Each arm of a quadcopter lies in two ring clamps between two plates. This part is the lower half of a clamp. Datum: the arm's axis.

- Arm: aluminium tube, 34 mm outside
- Lower plate: its top face is 25 mm below the axis. M4 × 10 screws come up through its 2 mm at 24 mm either side.
- Upper half: ends 0.5 mm above the axis. M4 × 20 screws come down at the same ±24 mm, with their heads seated 11.5 mm above the axis.
- The pair must still squeeze the tube when tight.
- At the outer clamp a 4 × 10 mm dowel has to stand up into a 4.1 mm hole in the tube's underside, so that the arm can't turn. One part should serve both places.
- Load: up to 900 N, up or down, in a hard landing
- 240 a year

The shape is one outline, so it is milled lying flat from 6061 as a block 58 mm wide, 24.5 mm high and 8 mm thick. Bore and outside come out of one setting.

The top stops 0.5 mm short of the axis. With the upper half doing the same, a 1 mm gap remains and the screws pull on the tube.

Upper and lower screws share two lines, so each line is one 3.3 mm core hole right through, tapped M4 for 10 mm from either end. Both screws reach 8 mm into thread. At 900 N each screw carries 450 N, about 51 MPa on its 8.8 mm².

Below the bore 8 mm of metal is left, which holds the dowel in a 3.98 mm press hole. The dowel stands about 2 mm proud and passes the tube's hole. Every saddle gets this hole, so there is only one part to make.

The model, in build123d:

```python
"""Clamp saddle, drawn upside down: the arm's axis is at z = 0, and z points down to the lower plate."""

from build123d import *

PITCH = {2.5: 0.45, 3: 0.5, 4: 0.7, 5: 0.8, 6: 1.0}
PIN_GRIP = 0.02
DECK_H = 50
CLAMP_W = 58
CLAMP_T = 8
CLAMP_GAP = 1
CLAMP_SCREW = 24
DOWEL_D = 4
CLAMP_H, CLAMP_THREAD = (DECK_H - CLAMP_GAP) / 2, 10
ROOT_D = 34
UP, DOWN = (0, 0, 1), (0, 0, -1)


def rod(point, way, d, length, mode=Mode.ADD):
    add(Solid.make_cylinder(d / 2, length, Plane(origin=point, z_dir=way)), mode=mode)


def drill(point, way, d, depth):
    rod(point, way, d, depth, Mode.SUBTRACT)


def outline(points, plane=Plane.XZ):
    with BuildSketch(plane) as sketch:
        with BuildLine():
            Polyline(*points, close=True)
        make_face()
    return sketch.sketch


def rounded(points, radii, plane=Plane.XY):
    """A polygon with a radius at each corner; 0 leaves the corner sharp."""
    with BuildSketch(plane) as sketch:
        add(outline(points, Plane.XY))
        for point, r in zip(points, radii):
            if r:
                fillet(sketch.vertices().sort_by_distance((*point, 0))[0], r)
    return sketch.sketch


def clamp_section(corners, radii):
    """Half a ring clamp from the corners of one side, with the arm's axis at the origin."""
    with BuildSketch(Plane.YZ) as sketch:
        add(rounded(corners + [(-y, z) for y, z in reversed(corners)], radii + radii[::-1]))
        Circle(ROOT_D / 2, mode=Mode.SUBTRACT)
    return sketch.sketch


with BuildPart() as part:
    extrude(clamp_section([(CLAMP_W / 2, CLAMP_GAP / 2), (CLAMP_W / 2, DECK_H / 2)], [1, 1]), amount=CLAMP_T / 2, both=True)
    for s in (-1, 1):
        drill((0, s * CLAMP_SCREW, CLAMP_GAP / 2), UP, 4 - PITCH[4], CLAMP_H)
        drill((0, s * CLAMP_SCREW, CLAMP_GAP / 2), UP, 4, CLAMP_THREAD)
        drill((0, s * CLAMP_SCREW, DECK_H / 2), DOWN, 4, CLAMP_THREAD)
    drill((0, 0, 0), UP, DOWEL_D - PIN_GRIP, DECK_H / 2)

result = part.part
```
